Door over three AA cells in the back of a toy for children from three years. Datum: the middle of the bay; depths run inward from the flush outer face.

- Opening: 47.5 mm wide, 56.3 mm high.
- Eight ribs, four on each side wall, 9 and 24 mm above and below the middle. Their tops are 1.7 mm deep.
- Two fixed lips on one side, 15 mm above and below the middle. They are 6 mm wide, reach about 1.5 mm in, and fill depths 0 to 1.3 mm.
- On the other side, an M2.5 nut 28 mm out and 3 mm up, its outer face 7.5 mm deep. The boss round it ends 3.5 mm deep, behind a notch 8.2 mm wide. A recess in the boss's end, 5.2 mm across and 0.5 mm deep, has room for a washer.
- Cells: upright, 14.7 mm apart, up to 14.5 mm across, their tops about 2 mm deep.
- It may open only with a tool, and the fastener must stay on the door (IEC 62115).
- 200,000 a year, white.

One screw is enough if the far side hooks in. I mould the door in white ABS, 1.5 mm thick and 47.2 by 56 mm, which leaves about 0.15 mm all round.

Two notches clear the shell's lips. Under each, a tongue 5.6 mm wide reaches below the lip. The door goes in tilted, tongues first, and swings shut on to the eight ribs, so it does not depend on the cells for support.

On the other side an ear carries a cup, 7.8 mm across, that reaches down to the shell's boss. It sinks the head of an M2.5 screw 2 mm, below the surface. The hole is 2.7 mm. The screw is necked, and a nylon washer round the neck under the cup keeps it on the door.

Two inner ribs, 44 mm long and 2.8 mm deep, lie in the valleys between the cells. They stiffen the plate, and stay about 1 mm clear of the cells. The plate itself keeps the cells in: they can rise only about 0.5 mm before they meet it.

The model, in build123d:

```python
"""Battery door. x runs across, y up and z outward; the middle of the bay is at x = 0, y = 124, and the flush outer face at z = 34.5."""

import math
from build123d import *

DRAFT = 1.0
PLAY = 0.2
CELL_PITCH = 14.7
CELL_Z = 124
BAY_HALF = 23.6
BAY_LENGTH = 56
BAY_TOP = 34.5
DOOR_THICK = 1.5
DOOR_SCREW, DOOR_CUP_D, DOOR_CUP, DOOR_LIPS = (28, 127), 7.8, 2, [109, 139]
DOOR_THREAD = 2.5
DOOR_HEAD_D = 5


def tan(degrees):
    return math.tan(math.radians(degrees))


def box_edge(x0, x1, y0, y1):
    return [(x0, y0), (x1, y0), (x1, y1), (x0, y1)]


def outline(points, z=0.0, grow=0.0, bend=0):
    """A closed wire through counterclockwise points, moved out by grow; it runs smoothly through corners of less than bend degrees."""
    spots, corners = [], []
    for k, point in enumerate(points):
        come, go = (Vector(point) - Vector(points[k - 1])).normalized(), (Vector(points[(k + 1) % len(points)]) - Vector(point)).normalized()
        spots.append(Vector(*point, z) + (come + go).cross(Vector(0, 0, 1)) * (grow / (1 + come.dot(go))))
        if come.get_angle(go) >= max(bend, 0.01):
            corners.append(k)
    if not corners:
        return Wire([Edge.make_spline(spots, periodic=True)])
    runs = [(spots * 2)[a:b + 1] for a, b in zip(corners, [*corners[1:], corners[0] + len(spots)])]
    return Wire([Edge.make_spline(run) if bend and len(run) > 2 else Edge.make_line(run[0], run[-1]) for run in runs])


def prism(points, z0, z1, at=None, draft=DRAFT, grow=0.0, bend=0):
    """The outline drawn from z0 up to z1. It has its size at the level "at", and narrows upward by draft."""
    at = z0 if at is None else at
    return Solid.make_loft([outline(points, z, grow + (at - z) * tan(draft), bend) for z in (z0, z1)], True)


def block(x0, x1, y0, y1, z0, z1):
    return Solid.make_box(x1 - x0, y1 - y0, z1 - z0, Plane((x0, y0, z0)))


def post(x, y, d, z0, z1, draft=0.0):
    """A round post or hole with diameter d at z0, which narrows toward z1 by draft."""
    plane, length = Plane((x, y, z0), z_dir=(0, 0, 1 if z1 > z0 else -1)), abs(z1 - z0)
    return Solid.make_cone(d / 2, d / 2 - length * tan(draft), length, plane) if draft else Solid.make_cylinder(d / 2, length, plane)


DOOR_LEVEL = BAY_TOP - DOOR_THICK
DOOR_FOOT = DOOR_LEVEL - DOOR_CUP

with BuildPart() as part:
    with BuildSketch(Plane.XY.offset(DOOR_LEVEL)):
        with Locations((0, CELL_Z)):
            RectangleRounded(2 * BAY_HALF, BAY_LENGTH, 1)
        with Locations((DOOR_SCREW[0] - 3, DOOR_SCREW[1])):
            SlotCenterToCenter(6, DOOR_CUP_D)
        with Locations(*((-BAY_HALF, z) for z in DOOR_LIPS)):
            Rectangle(3.6, 6.6, mode=Mode.SUBTRACT)
    extrude(amount=DOOR_THICK)
    # The screw's head lies sunk in a cup
    add(post(*DOOR_SCREW, DOOR_CUP_D, DOOR_LEVEL, DOOR_FOOT, DRAFT))
    add([post(*DOOR_SCREW, DOOR_HEAD_D + 0.4, BAY_TOP - DOOR_CUP, 40, -DRAFT), post(*DOOR_SCREW, DOOR_THREAD + PLAY, DOOR_FOOT, 40)], mode=Mode.SUBTRACT)
    add([block(-BAY_HALF + 0.2, -BAY_HALF + 4, z - 2.8, z + 2.8, DOOR_LEVEL - 1.1, DOOR_LEVEL + 0.1) for z in DOOR_LIPS])
    # Two ribs stiffen it, in the valleys between the cells
    add([prism(box_edge(x - 0.6, x + 0.6, CELL_Z - 22, CELL_Z + 22), DOOR_LEVEL - 2.8, DOOR_LEVEL + 0.2, draft=-DRAFT) for x in (-CELL_PITCH / 2, CELL_PITCH / 2)])

result = part.part
```
